The raised deck on a robot's base covers its electronics and carries 2 kg. Datum: robot's centre, at the seam with the ring below; y forward, mm.

- Ring: rear radius 174; sides bowed to a radius of 900, widest at x ±135, y -40; front bowed to a radius of 420, at y 142 in the middle; corners rounded 58 at the rear and 48 at the front. A lip, 4 high, stands 2.8 inside its edge; screw lugs at (±106, -100) and (±114, 10) for 2.9 screws.
- Lid: magnetic steel, 1 thick, 8.4 inside the outline, its front edge hollow to a radius of 330, near y 33 in the middle. It must lie flush and lift off with a suction cup. Nine 10 x 3 magnets and a foam ring, 3 wide and 3 thick, are supplied.
- Boards to reach: x ±103, y -63 to 23; and x ±70, y -148 to -68.
- A mast, 80 x 22 at (0, 56), a screw guard of radius 20 at (0, 104), with a flange 62 wide and 3 thick on the mast's front, and 10 mm rods at (±71, 113) pass through.
- A 16 mm push button in the left side, at y -40, height 16.5.
- The column comes down to 81; leave 35 for a hand.
- Spilled drinks. 120 a year.

At 120 a year, a cover with this many pockets is printed in nylon powder; no mould would pay. It is 42 mm high, which leaves 39 mm under the column. Its sides are 2.5 mm thick and its deck 4 mm.

Two overlapping openings, 208 x 96 and 150 x 130 mm, uncover all the boards' screws and nearly all of the boards; the power board's two rear corners stay under the deck. A rim round their edge goes 14 mm down and stiffens the deck that they weaken.

The lid lies in a 1 mm recess. Round its edge runs a groove, 4 mm wide and 2.1 mm deep, where the lid squeezes the 3 mm foam. Every opening under the lid lies inside that ring, so a spill stays outside. The magnets sit in pockets in bosses below the deck. Three of these bosses jut into the openings, by up to 11.5 mm, so a board must be tilted or shifted past them on its way out.

The four screws go down through columns under the lid, out of sight. The mast and guard have 1 mm of room all round, and the rods' holes are 11.5 mm; these gaps need a foam seal of their own. A flat seat, 3 mm thick, carries the push button.

The model, in CadQuery:

```python
"""Turret top. Its origin lies on the floor under the robot's centre, 252 below the seam with the ring. The insert is the lid."""

import cadquery as cq


def pair(x, y):
    return [(x, y), (-x, y)]


PRINT_WALL = 2.5
FIT = 0.3
TURRET_R = 174
TURRET_X = 135
TURRET_FRONT = 142
TURRET_SIDE_R, TURRET_WIDEST, TURRET_FRONT_R, TURRET_CORNERS = 900, -40, 420, (58, 48)
STEP_Z = 252
DECK_Z = 294
DECK_T = 4
INSERT_MARGIN, INSERT_FRONT, INSERT_FRONT_R, INSERT_T = 8, 33, 330, 1
DECK_MAGNETS = pair(42, 22) + pair(110, 34) + pair(113, -45) + pair(94, -116) + [(0, -152)]
DECK_MAGNET = (10, 3)
FOAM_T, FOAM_SQUEEZE = 3, 0.9  # gaskets of soft closed-cell foam
GASKET_INSET, GASKET_W, GASKET_ROOM = 1.7, 3, 0.5  # it runs round under the insert's edge, outside all holes; the magnets' 90 N press it with 40
SERVICE = [((0, -22), (208, 96), 8), ((0, -85), (150, 130), 25)]  # middle, size and corner of the opening under the insert, over the fuses and boards
RELEASE_Z = 268.5
RELEASE_D = 16
RING_LUGS = pair(106, -100) + pair(114, 10)
ROD_D = 10
TAPPING_CLEAR = 3.2
MAST_W, MAST_T, MAST_Y, MAST_R = 80, 22, 56, 4
MAST_FACE = MAST_Y + MAST_T / 2
LIFT_RODS = pair(71, 113)
SCREW_Y = 104
GUARD_R = 20
GUARD_X = 31
GUARD_FLANGE = 3


def level(z):
    return cq.Workplane("XY", origin=(0, 0, z))


def cylinders(z, points, d, height):
    return level(z).pushPoints(points).circle(d / 2).extrude(height)


def rounded_block(z, at, length, width, corner, height):
    return (
        level(z)
        .center(*at)
        .box(length, width, height, centered=(True, True, False))
        .edges("|Z")
        .fillet(corner)
    )


def turret_plan(inset=0):
    return (
        cq.Sketch()
        .circle(TURRET_R - inset)
        .push([(TURRET_X - TURRET_SIDE_R, TURRET_WIDEST)])
        .circle(TURRET_SIDE_R - inset, mode="i")
        .reset()
        .push([(TURRET_SIDE_R - TURRET_X, TURRET_WIDEST)])
        .circle(TURRET_SIDE_R - inset, mode="i")
        .reset()
        .push([(0, TURRET_FRONT - TURRET_FRONT_R)])
        .circle(TURRET_FRONT_R - inset, mode="i")
        .reset()
        .clean()
        .vertices("<Y")
        .fillet(TURRET_CORNERS[0] - inset)
        .reset()
        .vertices(">Y")
        .fillet(TURRET_CORNERS[1] - inset)
        .reset()
    )


def insert_plan(gap=0):
    return (
        turret_plan(INSERT_MARGIN + gap)
        .push([(0, INSERT_FRONT + INSERT_FRONT_R)])
        .circle(INSERT_FRONT_R + gap, mode="s")
        .reset()
        .vertices(">Y")
        .fillet(12 - gap)
        .reset()
    )


def neck(z, height, gap):
    """The mast with the screw guard before it."""
    mast = rounded_block(z, (0, MAST_Y), MAST_W + 2 * gap, MAST_T + 2 * gap, MAST_R + gap, height)
    flange = rounded_block(z, (0, MAST_FACE), 2 * (GUARD_X + gap), 2 * (GUARD_FLANGE + gap), gap, height)
    guard = (
        level(z)
        .center(0, MAST_FACE)
        .box(2 * (GUARD_R + gap), SCREW_Y - MAST_FACE, height, centered=(True, False, False))
        .union(cylinders(z, [(0, SCREW_Y)], 2 * (GUARD_R + gap), height))
    )
    return mast.union(flange).union(guard)


def service(z, height, grow=0):
    blocks = [
        rounded_block(z, at, length + 2 * grow, width + 2 * grow, corner + grow, height)
        for at, (length, width), corner in SERVICE
    ]
    return blocks[0].union(blocks[1])


def gasket(z, height, grow=0):
    outer = level(z).placeSketch(insert_plan(GASKET_INSET - grow)).extrude(height)
    inner = level(z).placeSketch(insert_plan(GASKET_INSET + GASKET_W + grow)).extrude(height)
    return outer.cut(inner)


RECESS_FLOOR = DECK_Z - INSERT_T
GASKET_Z = RECESS_FLOOR + FOAM_SQUEEZE - FOAM_T
RELEASE_WALL = 3
release = cq.Workplane("YZ", origin=(FIT - TURRET_X, TURRET_WIDEST, RELEASE_Z))

top = (
    level(STEP_Z)
    .placeSketch(turret_plan())
    .extrude(DECK_Z - STEP_Z)
    .faces(">Z")
    .edges()
    .fillet(4)
    .cut(level(STEP_Z).placeSketch(turret_plan(PRINT_WALL)).extrude(DECK_Z - DECK_T - STEP_Z))
    .union(service(DECK_Z - 14, 12, PRINT_WALL))  # a rim stiffens the deck round its opening
    .union(gasket(GASKET_Z - PRINT_WALL, PRINT_WALL, GASKET_ROOM + 1.5))
    .cut(service(DECK_Z - 14, 14))
)

# magnet pockets, ring lugs and the insert's recess
top = (
    top.union(
        cylinders(
            RECESS_FLOOR - DECK_MAGNET[1] - 2,
            DECK_MAGNETS,
            DECK_MAGNET[0] + 2 * PRINT_WALL,
            DECK_MAGNET[1] + 2,
        )
    )
    .union(cylinders(STEP_Z, RING_LUGS, 11, DECK_Z - STEP_Z - 2))
    .cut(level(RECESS_FLOOR).placeSketch(insert_plan()).extrude(INSERT_T))
    .cut(gasket(GASKET_Z, FOAM_T, GASKET_ROOM))
    .cut(cylinders(RECESS_FLOOR - DECK_MAGNET[1], DECK_MAGNETS, DECK_MAGNET[0] + 0.3, DECK_MAGNET[1]))
    .cut(cylinders(STEP_Z + 3, RING_LUGS, 7, DECK_Z - STEP_Z - 3))
    .cut(cylinders(STEP_Z, RING_LUGS, TAPPING_CLEAR, DECK_Z - STEP_Z))
)

# openings for the mast and lift rods, and the release in the side wall
top = (
    top.cut(neck(DECK_Z - DECK_T, DECK_T, 1))
    .cut(cylinders(DECK_Z - DECK_T, LIFT_RODS, ROD_D + 1.5, DECK_T))
    .union(release.workplane(offset=1).circle((RELEASE_D + 8) / 2).extrude(RELEASE_WALL - 1))
    .cut(release.workplane(offset=-1).circle((RELEASE_D + 3.4) / 2).extrude(1))
    .cut(release.circle((RELEASE_D + FIT) / 2).extrude(RELEASE_WALL))
)

result = top
```
